Five cables run down the front of a lift carriage to its moving arms. They need a holder that keeps them in order and ahead of the body cover. The cables arrive with plugs already fitted.

It sits on an upright plate, 6 mm thick, with two M4 threads 52 mm apart on a level line. Take the point midway between them as datum. The cables run vertically, 32 mm ahead of the plate and 8 mm apart, with the middle one on the datum. Their diameters, in order, are 3, 3, 5, 3 and 3 mm.

A post stands 32 mm to one side of the datum. Screw heads on the plate leave 9 mm free above and below the line. The arms tug at the cables with up to 10 N. One per robot, ten a year, indoors.

Plugs will not go through closed holes, so each eye is open at the front and the cable is pressed in sideways. The mouth is three quarters of the cable's diameter, 2.25 mm for the thin ones and 3.75 mm for the thick one, and it flares outward to lead the cable in. The eye has the cable's own diameter. It keeps the cable in its place but does not squeeze it, so a tug of 10 N can draw the cable down through it. A 2.5 mm cable tie, pulled tight round each cable right above its eye, is therefore the stop. Tightened to 20 N, it presses on the jacket with 2π x 20 = 126 N in all, and at a friction of only 0.2 it holds 25 N. Its band is about 1 mm thick, so it cannot follow the cable into the eye, and 2 mm stay free between neighbouring bands. The five ties go on once the cables are pressed in, with their heads to the front, and a tie is cut when its cable is changed.

At ten a year a print is the cheapest way to such a shape. PETG is tough enough for the lips. They are at least 3.3 mm thick and only 5 mm long, so they hardly bend, and it is the cable's soft jacket that gives way in the mouth. It is printed with the eyes upright, so the layers run round each eye and the lips do not split off when a cable is forced in.

The foot is 62 mm wide and 6 mm thick, with two 4.5 mm holes, and clears the post by 1 mm. The body is 42 mm wide, so the screw heads stay free beside it. A height of 14 mm fits between the plate's own screws. At least 4 mm of plastic stands between neighbouring eyes.

The model, in CadQuery:

```python
"""Cable guide."""

import cadquery as cq

BOTH = (1, -1)
CLEARANCE = {3: 3.4, 4: 4.5, 5: 5.5, 6: 6.6, 8: 9, 10: 11}  # ISO 273 medium
PLATE = 6
LANE_D, LANE_PITCH = (5, 3, 3, 5, 3, 3), 8  # motor, coaxial and sensor cable of each arm

GUIDE_BOLTS = 52
GUIDE_REACH = 32


def lanes(count):
    return [(k - (count - 1) / 2) * LANE_PITCH for k in range(count)]


COMB_HIGH, COMB_MOUTH = 14, 0.75
GUIDE_HOLES = [(s * GUIDE_BOLTS / 2, 0) for s in BOTH]


def eyes(body, sizes, y):
    """A row of eyes along x, each of its cable's own diameter. Each cable is pressed in from +y, with its plugs on. A cable tie right above the eye then stops it from being drawn down."""
    for x, d in zip(lanes(len(sizes)), sizes):
        neck = COMB_MOUTH * d / 2
        wide = d / 2 + 0.5
        eye = cq.Workplane("XY", origin=(x, y, 0)).circle(d / 2).extrude(COMB_HIGH)
        mouth = (
            cq.Workplane("XY", origin=(x, y, 0))
            .polyline([(neck, 0), (neck, 3.5), (wide, 6), (-wide, 6), (-neck, 3.5), (-neck, 0)])
            .close()
            .extrude(COMB_HIGH)
        )
        body = body.cut(eye).cut(mouth)
    return body


def comb(sizes, reach, screws):
    """Its foot lies on y = 0 and its underside on z = 0; the datum between the screws is at z = 7."""
    half = len(sizes) * LANE_PITCH / 2 + 1
    foot = (
        cq.Workplane("XY")
        .box(GUIDE_BOLTS + 10, PLATE, COMB_HIGH, centered=(True, False, False))
        .edges("|Z")
        .fillet(1)
    )
    arm = (
        cq.Workplane("XY", origin=(0, 1, 0))
        .box(2 * half, reach + 4, COMB_HIGH, centered=(True, False, False))
    )
    bolts = (
        cq.Workplane("XZ", origin=(0, PLATE, COMB_HIGH / 2))
        .pushPoints(screws)
        .circle(CLEARANCE[4] / 2)
        .extrude(PLATE)
    )
    return eyes(foot.union(arm), sizes, reach).cut(bolts)


result = comb(LANE_D[1:], GUIDE_REACH, GUIDE_HOLES)
```
